- Guides two air muscles over the rear corner of a swinging finger mechanism, so that they don't kink.
- The mechanism has two 3 mm plates, 7.1 mm apart. Datum: their pivot, x forward along their top edge at y 33.5. Their rear corner is rounded to 5 mm about (−19, 28.5).
- M3 screws can pass at (−17, 23), through both plates, and at (−19, 29), from one side only.
- The muscles lie side by side, 11.5 mm apart, 6 mm thick when taut and 11.5 mm when swollen. They leave forward at y 41, where their yoke begins at x −5.
- They arrive from behind, up to 67° steeper than the top edge.
- Each pulls up to 104 N at 3.4 bar; pressing must not pinch it shut.
- The next finger's mechanism is 24 mm away.
- 20 a year.

Pinching sets the radius. On a 30 mm bed a taut muscle's middle runs at 33 mm, so it presses with 104 / 33 = 3.15 N/mm. I estimate that its air holds off 3.2, so a tighter bed would pinch it.

The bed spans 70°, enough for the steepest 67°. The 3 mm rounding of the flanges' ends doesn't reach down to the bed, and at 67° the muscles leave the bed only 2°, or 1 mm, before its rear end. So both end edges of the bed are rounded to 0.5 mm, beyond the 70°, and can't chafe the muscles. The rounding follows the flanges' hollows too. The bed is 23 mm wide, which leaves 1 mm to the next finger's shoe. Rounded flanges rise 2.8 mm at both sides and keep the pair from sliding off.

The bed is only 1.5 mm thick, because its underside, at 28.5 mm radius, rests on the plates' rounded corners. A web 7.1 mm thick fills the gap between the plates and runs down to the through screw. The second hole is tapped M3, as its screw comes from one side.

At 20 a year I mill it from a polycarbonate block: each side in turn, then the bed with the part standing on its web.

The model, in CadQuery:

```python
"""Muscle shoe. Its origin is the centre of the bed's curve, at (-9.5, 7) from the plates' pivot; its Y runs through the bed's middle, 34 degrees back from the plates' y."""

from math import asin, atan2, cos, degrees, hypot, radians, sin
import cadquery as cq

M3_HOLE = 3.2
THRUST_T = 0.5
END_PLAY = 0.1
BLACK_T = 6
GAP = BLACK_T + 2 * THRUST_T + END_PLAY
CORNER_PIN = (-19, 29)
REAR_PIN = (-17, 23)
SHOE_AT, SHOE_R, SHOE_T, SHOE_MIDDLE, SHOE_ARC = (-9.5, 7), 30, 1.5, 124, 70
SHOE_W, SHOE_FLAT, SHOE_COVE_R, SHOE_RIM_R, SHOE_END_R = 23, 12, 4, 1, 3
SHOE_HUB_R, SHOE_HOLLOWS = 3.5, ((-8, 17, -6.5), (13, 16.5, -6.5))
SHOE_EDGE = 0.5  # rounds the bed's end edges, beyond its arc, so that they can't chafe the muscles


def polar(r, angle, centre=(0, 0)):
    return centre[0] + r * cos(radians(angle)), centre[1] + r * sin(radians(angle))


def band(circles):
    """The outline that a band takes anticlockwise round circles (x, y, r); a negative r is a hollow."""
    pairs = list(zip(circles, circles[1:] + circles[:1]))
    ways = [degrees(atan2(b[1] - a[1], b[0] - a[0]) + asin((a[2] - b[2]) / hypot(b[0] - a[0], b[1] - a[1]))) for a, b in pairs]
    outline = cq.Workplane("XY").moveTo(*polar(circles[0][2], ways[0] - 90, circles[0][:2]))
    for (a, b), way, onward in zip(pairs, ways, ways[1:] + ways[:1]):
        turn = (onward - way) % 360 - 360 * (b[2] < 0)
        start, middle, end = [polar(b[2], way - 90 + turn * part, b[:2]) for part in (0, 0.5, 1)]
        outline = outline.lineTo(*start).threePointArc(middle, end)
    return outline.close()


SHOE_PLACE = cq.Location(cq.Vector(*SHOE_AT), cq.Vector(0, 0, 1), SHOE_MIDDLE - 90)
SHOE_CORNER_HOLE, SHOE_HUB = [(SHOE_PLACE.inverse * cq.Location(cq.Vector(*pin))).toTuple()[0][:2] for pin in (CORNER_PIN, REAR_PIN)]
SHOE_RIM_SLOPE = degrees(asin((SHOE_W / 2 - SHOE_RIM_R - SHOE_FLAT / 2) / (SHOE_COVE_R + SHOE_RIM_R)))
SHOE_RIM = SHOE_R + SHOE_COVE_R - (SHOE_COVE_R + SHOE_RIM_R) * cos(radians(SHOE_RIM_SLOPE))


def shoe_outline():
    """A sector of the bed on a web, which runs down to the hub. The flanges run out at both ends."""
    rear_hollow, front_hollow = SHOE_HOLLOWS
    front, rear = [polar(SHOE_R - SHOE_T / 2, 90 + way * SHOE_ARC / 2) for way in (-1, 1)]
    return (
        band([(*SHOE_HUB, SHOE_HUB_R), front_hollow, (*front, SHOE_T), (SHOE_R, 2 * SHOE_R, 1), (-SHOE_R, 2 * SHOE_R, 1), (*rear, SHOE_T), rear_hollow])
        .extrude(SHOE_W, both=True)
        .intersect(cq.Workplane("XY").circle(SHOE_RIM + SHOE_RIM_R + 0.2).extrude(SHOE_W, both=True))
        .edges("|Z")
        .edges(">Y")
        .fillet(SHOE_END_R)
    )


flat, rim, side = SHOE_FLAT / 2, SHOE_W / 2 - SHOE_RIM_R, SHOE_W / 2
cove_end = polar(SHOE_COVE_R, 180 - SHOE_RIM_SLOPE, (SHOE_R + SHOE_COVE_R, flat))
reach = SHOE_ARC / 2 + degrees(SHOE_EDGE / SHOE_R)  # from the bed's middle to either end, with its rounded edge
shoe = (
    cq.Workplane(cq.Plane(cq.Vector(0, 0, 0), cq.Vector(*polar(1, 90 - reach)), cq.Vector(*polar(1, -reach))))
    .moveTo(SHOE_R, 0)
    .lineTo(SHOE_R, flat)
    .tangentArcPoint(cove_end, relative=False)
    .threePointArc((SHOE_RIM + SHOE_RIM_R, rim), (SHOE_RIM, side))
    .lineTo(SHOE_R - SHOE_T, side)
    .lineTo(SHOE_R - SHOE_T, GAP / 2)
    .lineTo(1, GAP / 2)
    .lineTo(1, 0)
    .mirrorX()
    .revolve(2 * reach, (0, 0, 0), (0, 1, 0))
    .edges("|Z")
    .edges(">Y")
    .fillet(SHOE_EDGE)  # runs on along the flanges
    .intersect(shoe_outline())
    .cut(cq.Workplane("XY").pushPoints([SHOE_HUB]).circle(M3_HOLE / 2).extrude(SHOE_W, both=True))
    .cut(cq.Workplane("XY").pushPoints([SHOE_CORNER_HOLE]).circle(3 / 2).extrude(SHOE_W, both=True))
)

result = shoe
```
